- Carries and drives one wheel of a small combat robot; four a year.
- Positions in mm from the body wall's outer face, outward positive.
- Two 6 mm bushes: 1 to -5 and -29 to -35.
- Between them sits a belt pulley. Its M4 set screw is at -15.5 on two of the axles and -19.5 on the other two; one axle must suit both.
- A collar at -35 to -43 has an M4 set screw at -39.
- A hexagonal wheel driver, 6 mm bore, lies from 2.7 to 20.7. A 2 mm cross pin holds it at 16.2.
- The wheel's middle is at 37. Its 6.3 mm bore ends at 58, and an M3 screw from outside must pull it against the driver.
- Torque: 0.9 N m at most. Skidding puts 6 N up and 6 N sideways on the tyre, 57.5 below the axis.

The bushes want a smooth, true 6 mm shaft. Tempered 42CrMo4 bar is sold ground to 6 f7, so only the ends are turned, and the flats and pin hole are milled.

At 101 mm long, the axle ends 57 mm outside the wall. That is 1 mm short of the bottom of the wheel's bore, so the M3 screw clamps the wheel on the driver and not on the axle. Its thread is 9 mm deep.

Two flats, 0.5 mm deep, give the set screws a seat and keep their burrs out of the bores. One is 17 mm long and covers both pulley positions, so all four axles are the same.

The 2 mm cross hole is the weakest section. Skidding puts 6 x 57.5 + 6 x 20.8 = 470 N mm there, about 50 MPa on what is left of the bar.

The part in CadQuery (millimetres):

```python
"""Axle. z = 0 is its inner end, 44 mm inside the body wall's outer face; z runs outward."""

import cadquery as cq

BOX_W = 124
SHEET = 1
WALL_Y = BOX_W / 2 - SHEET
BORE, AXLE_D, AXLE_L, FLAT = 6, 5.98, 101, 0.5  # ground bar 6 f7
AXLE_FLATS = ((0, 8.5), (18, 35))
AXLE_THREAD, AXLE_DRILLED = 9, 11
BLOCK_W = 33
BLOCK_Y = WALL_Y - BLOCK_W
BUSH_FLANGE = 1
COLLAR_L = 8
END_PLAY = 0.2
AXLE_Y = BLOCK_Y - BUSH_FLANGE - COLLAR_L - 1
THRUST_T = 1.6
PIN_D = 2
PIN_Z = 13.5
DRIVER_Y = BOX_W / 2 + BUSH_FLANGE + THRUST_T + END_PLAY / 2
EDGE = 0.4


def half_section(*points):
    """The section of a round piece, from (radius, z) corners."""
    return cq.Workplane("XZ").polyline(points).close()


def tapped_section(mouth, way, thread, drilled):
    """The section of a blind M3 hole that enters at z = mouth and runs along way."""
    steps = ((0, 0), (1.5, 0), (1.5, thread), (1.25, thread), (1.25, drilled), (0, drilled + 0.75))
    return half_section(*((r, mouth + way * z) for r, z in steps))


axle = cq.Workplane("XY").circle(AXLE_D / 2).extrude(AXLE_L).edges("%CIRCLE").chamfer(EDGE)
axle = axle.cut(tapped_section(AXLE_L, -1, AXLE_THREAD, AXLE_DRILLED).revolve(360, (0, 0), (0, 1)))
for start, end in AXLE_FLATS:
    axle = axle.cut(
        cq.Workplane("XY", origin=(0, BORE / 2 - FLAT, start))
        .box(BORE, BORE, end - start, centered=(True, False, False))
    )
axle = axle.cut(
    cq.Workplane("XZ", origin=(0, 0, DRIVER_Y + PIN_Z - AXLE_Y))
    .circle(PIN_D / 2)
    .extrude(BORE, both=True)
)

result = axle
```
